Through the greased gears that roll a welding robot's forearm runs a passage for cables, and this tube, turning with the forearm at up to 50 rpm, keeps the grease out of it. It mounts on the forearm hub's floor, which has a 30 mm bore with an O-ring at its mouth, three M4 threads on a 44 mm circle, and a ring of screw heads that leaves 63 mm free. Behind that floor the tube passes 36 mm bores spinning at up to 2,500 rpm, then a lip seal for a 30 mm shaft 133 to 140 mm back, and must end before a fixed flange at 143 mm; a standing plastic sleeve of 24.4 mm fills its inside. Yearly need: 300.

Two surfaces decide the diameters. Outside, the seal wants 30 mm; inside, the fixed sleeve of 24.4 mm must not be rubbed, so the bore is 25 mm. That leaves a wall of about 2.5 mm, plenty for a tube that carries no load, and 3 mm to the spinning bores.

It is turned from C45 in two chuckings, and the seal's track is ground, since turning marks would pump grease past the lip.

The tube reaches 142 mm behind its flange, 1 mm short of the fixed part. Its end tapers by 3 mm in diameter over 3.5 mm, so it opens the seal's lip instead of folding it, and the lip then runs on the full cylinder.

The flange, 56 × 6 mm, fits inside the ring of screw heads and covers the O-ring. Three M4 screws hold it.

The part in CadQuery (millimetres):

```python
"""J4 cable tube."""

import cadquery as cq

CLEARANCE = 4.5  # for M4 screws
NOSE_FACE = 238
GEAR_WALL = (143, 152)
J4_OUTPUT = NOSE_FACE + 25
HUB_FLOOR = 22
GUIDE, GUIDE_BORE, GUIDE_FLANGE = 30, 25, (56, 6)
GUIDE_LENGTH = J4_OUTPUT + HUB_FLOOR - GEAR_WALL[0]

bore_r = GUIDE_BORE / 2
tube_r = (GUIDE - 0.1) / 2
flange_r, flange_t = GUIDE_FLANGE[0] / 2, GUIDE_FLANGE[1]
by = 0.6  # chamfer on the flange's corners

# (radius, z)
profile = [
    (bore_r, 0.4 - GUIDE_LENGTH),
    (bore_r + 0.4, -GUIDE_LENGTH),
    # The lead-in on the end of a shaft that meets a seal's lip first, as ISO 6194-1 asks
    (tube_r - 1.5, -GUIDE_LENGTH),
    (tube_r, 3.5 - GUIDE_LENGTH),
    (tube_r, 0),
    (flange_r - by, 0),
    (flange_r, by),
    (flange_r, flange_t - by),
    (flange_r - by, flange_t),
    (bore_r + by, flange_t),
    (bore_r, flange_t - by),
]

result = (
    cq.Workplane("XZ")
    .polyline(profile)
    .close()
    .revolve(360, (0, 0), (0, 1))
    .faces(">Z")
    .workplane(origin=(0, 0, 0))
    .polarArray(44 / 2, 0, 360, 3)
    .hole(CLEARANCE)
)
```
